- Job: joins the base tubes of a tilting furnace's stand on one side, and carries what stands on them.
- Datum: x from the stand's middle, y from the front edge of the front cross tube, z from the floor.
- Below, all with tops at z = 50: inner rail x 400 to 480, side rail x 597 to 677, cross tubes y 0 to 100 and 875 to 975. Tube corners have a 6 mm radius.
- Above: upright x 444 to 556, y 2 to 285; two cylinder lugs x 472 to 484 and 516 to 528, y 435 to 565; rest legs x 391 to 441, y 385 to 465 and 605 to 685; a guard tab x 579 to 589, y 685 to 725.
- Load: the cylinder pushes the lugs with 12 kN, 56° below level.
- Foundry floor, painted. 120 a year.

Everything above has to land on steel, but the outer cylinder lug ends at x = 528 and the side rail's flat top starts only at 603. Something must bridge that gap. One flat plate does it for all the feet at once, and gives the welders a level face to set them on.

I make it 222 mm wide, from x = 384 to 606. That covers the rest legs inside with 7 mm to spare for a weld, and reaches 9 mm onto the side rail. It is 965 mm long: flush with the front cross tube, and 10 mm short of the rear one's edge, which leaves a ledge for a fillet weld.

The thickness is 10 mm, because the lugs' thrust bends the plate between the rails. Mild steel S235 welds easily to the tubes. The plate is a plain rectangle cut by laser, without holes, so the same part fits left and right.

CAD program (OpenSCAD, mm):

```openscad
// Sole plate. x = 0 is the plate's own middle, 495 from the stand's middle;
// y = 0 lies 15 in front of the front cross tube's front edge; z = 0 is the floor.

$fn = 96;

base_rear = 997;
base_h = 50;
cross_w = 100;
cross_front = 15;
cross_rear = base_rear - cross_w - 7;
sole_x = [384, 606];
sole_t = 10;

sole_w = sole_x[1] - sole_x[0];
sole_l = cross_rear + cross_w - 10 - cross_front;

translate([-sole_w / 2, cross_front, base_h])
    cube([sole_w, sole_l, sole_t]);
```
